Inside the soft end of a prosthetic thumb sits a stiff core, which joins the rubber to the metal thumb. Positions are from the centre of the joint, x toward the tip, z toward the back.

- The metal nose is 8 mm wide, with a round end of 6.5 mm radius. Two M2 × 12 screws cross it at z = 1.5 and -3.3, and it has their threads. Their heads are 3.8 mm across.
- The joint is fixed and must not rattle.
- The rubber cover has a tapered hollow: 9.4 × 8.8 mm at x = 9.5, centred on z = -1.8, down to 5.6 × 3.4 mm at x = 32, centred on z = -2.5. Worn covers are replaced, but must not pull off in use.
- Two 2 mm screws with 3.5 mm heads, at x = 12.5, z = -2 and at x = 17.2, z = -2.2, may help to hold the cover. It has holes for their heads on its +y side.
- Load: 14 N on the pad, up to 38 mm from the joint.
- 250 a year.

Two cheeks straddle the nose. The gap between them is 8.3 mm, all of its play on one side. The screws pull the near cheek tight against the metal, and their ends pass through eyes in the far cheek, which supports them. That removes the rattle without a tight fit.

Pressing with 14 N at 38 mm puts about 110 N on each screw. Each cheek takes about half of it. The near cheek's eyes are only 1.4 mm deep under the screw heads, so the pressure there is roughly 20 MPa, which PA12 can bear. The eyes are reamed in line after sintering.

Ahead of the cheeks a tapered spigot fills the cover's hollow with 0.1 mm of play for a peelable cement. Two recesses seat the small screws so that their heads stand 0.5 to 0.9 mm into the rubber and keep it from sliding off.

A tongue runs back along the palm side of the metal housing and covers the joint. Laser sintering makes these hollows and undercuts in one piece, without a mould. The pocket under the nose, at x = -2.5 to 0.5, has a 1.5 mm radius along its lower edges. Square edges would leave only about 0.35 mm of wall there, where sintering needs about 0.7 mm; the radius leaves that much.

CAD program (CadQuery, mm):

```python
"""Thumb tip core."""

import math
import cadquery as cq

MOTOR_Z = 15
PIP_Z = 14
NOSE_R = 6.5
THUMB_NECK_W = 8
TIP_W = 14.6
CHEEK_DISC = 6
COVER_X = 9.5
TIP_SCREW_SEAT = 3.4
TIP_SCREW_D = 2
THUMB_HUB_ROWS = [(-14, -7, 7, -8.6, 7.4, (5, 3)), (1, -7.3, 7.3, -8.1, 7, (5, 3.2)), (6, -6.9, 6.9, -7.9, 6, 3), (COVER_X, -6.4, 6.4, -7.8, 5, 2.8)]
THUMB_SLOT = (3, 2.6)
THUMB_TIP_SCREWS, THUMB_TONGUE, THUMB_JOINT_SCREWS, THUMB_JOINT_SEAT, TIP_HEAD_ROOM = ((12.5, -2), (17.2, -2.2)), 10, (1.5, -3.3), 5.4, 3.7


def section(x, y0, y1, z0, z1, above, below, mid):
    """The outline across X at x: y0 to y1 wide at height mid, z0 to z1 high. above, below: 2 an ellipse, 3 full, 6 nearly square."""
    y, half, edges = (y0 + y1) / 2, (y1 - y0) / 2, []
    for high, power in ((z1 - mid, above), (z0 - mid, below)):
        turns = [k * math.pi / 400 for k in range(401)]
        rise = [abs(math.sin(t)) ** (2 / power) if 0 < k < 400 else 0 for k, t in enumerate(turns)]
        fine = [cq.Vector(x, y + half * math.copysign(abs(math.cos(t)) ** (2 / power), math.cos(t)), mid + high * r) for t, r in zip(turns, rise)]
        run = [0]
        for a, b in zip(fine, fine[1:]):
            run.append(run[-1] + (b - a).Length)
        points = [fine[0]]
        for k in range(1, 12):
            s = run[-1] * k / 12
            i = max(j for j, r in enumerate(run) if r <= s)
            points.append(fine[i] + (fine[i + 1] - fine[i]) * ((s - run[i]) / (run[i + 1] - run[i])))
        points.append(fine[-1])
        ways = [cq.Vector(0, 0, math.copysign(run[-1] / 12, way * high)) for way in (1, -1)]
        edges.append(cq.Edge.makeSpline(points, tangents=ways, parameters=list(range(13)), scale=False))
    return cq.Wire.assembleEdges(edges)


def even(rows, count=20):
    """Rows at even steps, on curves that pass through the given ones and never overshoot them: a loft through uneven sections bulges."""
    flat = [(*r[:5], *(r[5] if isinstance(r[5], tuple) else (r[5], r[5])), (r[3] + r[4]) / 2) for r in rows]
    steps = [math.hypot(b[0] - a[0], max(abs(v - u) for u, v in zip(a[1:5], b[1:5]))) for a, b in zip(flat, flat[1:])]
    rates = [[(v - u) / h for u, v in zip(a, b)] for a, b, h in zip(flat, flat[1:], steps)]
    slopes = [rates[0], *([2 * p * q / (p + q) if p * q > 0 else 0 for p, q in zip(a, b)] for a, b in zip(rates, rates[1:])), rates[-1]]
    out = []
    for i in range(count):
        s, k = i * sum(steps) / (count - 1), 0
        while k < len(steps) - 1 and s > steps[k]:
            s, k = s - steps[k], k + 1
        t, h = s / steps[k], steps[k]
        out.append([(1 + 2 * t) * (1 - t) ** 2 * a + t * (1 - t) ** 2 * h * p + t * t * (3 - 2 * t) * b + t * t * (t - 1) * h * q for a, b, p, q in zip(flat[k], flat[k + 1], slopes[k], slopes[k + 1])])
    return out


def body(rows):
    """A smooth solid along X through rows (x, y0, y1, z0, z1, n); n: one value, or (above, below)."""
    return cq.Workplane(obj=cq.Solid.makeLoft([section(*r) for r in even(rows)]))


def side_plane(y):
    """A workplane for X and Z at that y; extrusions from it run toward -Y."""
    return cq.Workplane("XZ", origin=(0, y, 0))


THUMB_SPIGOT = ((COVER_X, 9.4, -6.2, 2.6), (32, 5.6, -4.2, -0.8))


def tip_spigot(ends, play=0.0):
    sketches = [
        cq.Sketch()
        .rect(wide - play, z1 - z0 - play)
        .vertices()
        .fillet(0.36 * (z1 - z0))
        .moved(cq.Location(cq.Vector(0, (z0 + z1) / 2, x)))
        for x, wide, z0, z1 in ends
    ]
    return cq.Workplane("YZ").placeSketch(*sketches).loft(ruled=True)


# round cheeks and tongue
tongue = (
    side_plane(8)
    .polyline([(-THUMB_TONGUE, -11), (12, -11), (12, 0), (-3, 0), (-4.5, -4.6), (-THUMB_TONGUE, -6)])
    .close()
    .extrude(16)
    .edges("|Y")
    .edges("<X")
    .fillet(1.5)
)
cheeks = (
    side_plane(8)
    .polyline([(0, -CHEEK_DISC), (12, -CHEEK_DISC - 1), (12, CHEEK_DISC + 1), (0, CHEEK_DISC)])
    .close()
    .extrude(16)
    .union(side_plane(8).circle(CHEEK_DISC).extrude(16))
)
outline = cheeks.union(tongue)

# room for the housing's nose; the screws clamp one cheek to it
nose = (
    side_plane(THUMB_NECK_W / 2)
    .circle(NOSE_R + 0.45)
    .extrude(THUMB_NECK_W + 0.3)
    .union(
        side_plane(THUMB_NECK_W / 2)
        .polyline([(-7, -4.9), (0, -4.9), (0, 8), (-7, 8)])
        .close()
        .extrude(THUMB_NECK_W + 0.3)
    )
)

# the tongue lies along the housing
housing = (
    cq.Workplane("YZ", origin=(-2.5, 0, MOTOR_Z - PIP_Z))
    .ellipse(6.8, 8.3)
    .extrude(-THUMB_TONGUE)
    .intersect(
        cq.Workplane("XY", origin=(-2.5 - THUMB_TONGUE, 0, -4.6 - 6))
        .box(THUMB_TONGUE, 16, 6, centered=(False, True, False))
    )
)

# under the nose; its round lower edges keep the wall about 0.7 thick
pocket = (
    cq.Workplane("XY", origin=(-2.5, 0, -7.3))
    .box(3, THUMB_NECK_W - 0.2, 7.3, centered=(False, True, False))
    .faces("<Z")
    .edges("|X")
    .fillet(1.5)
)

# slot in the hub's back
slot = (
    cq.Workplane("XY", origin=(0, 0, THUMB_SLOT[1]))
    .box(COVER_X, THUMB_SLOT[0], 8 - THUMB_SLOT[1], centered=(False, True, False))
)

tip_heads = side_plane(TIP_SCREW_SEAT).pushPoints(THUMB_TIP_SCREWS).circle(TIP_HEAD_ROOM / 2).extrude(-4)
tip_threads = side_plane(TIP_SCREW_SEAT).pushPoints(THUMB_TIP_SCREWS).circle(0.8 * TIP_SCREW_D / 2).extrude(9)

joint_points = [(0, z) for z in THUMB_JOINT_SCREWS]
joint_heads = side_plane(THUMB_JOINT_SEAT).pushPoints(joint_points).circle(4 / 2).extrude(-3)
joint_eyes = side_plane(0).pushPoints(joint_points).circle(2.1 / 2).extrude(TIP_W, both=True)

result = (
    body(THUMB_HUB_ROWS)
    .intersect(outline)
    .cut(nose)
    .union(tip_spigot(THUMB_SPIGOT, 0.1))
    .cut(housing)
    .cut(pocket)
    .cut(slot)
    .cut(tip_heads)
    .cut(tip_threads)
    .cut(joint_heads)
    .cut(joint_eyes)
)
```
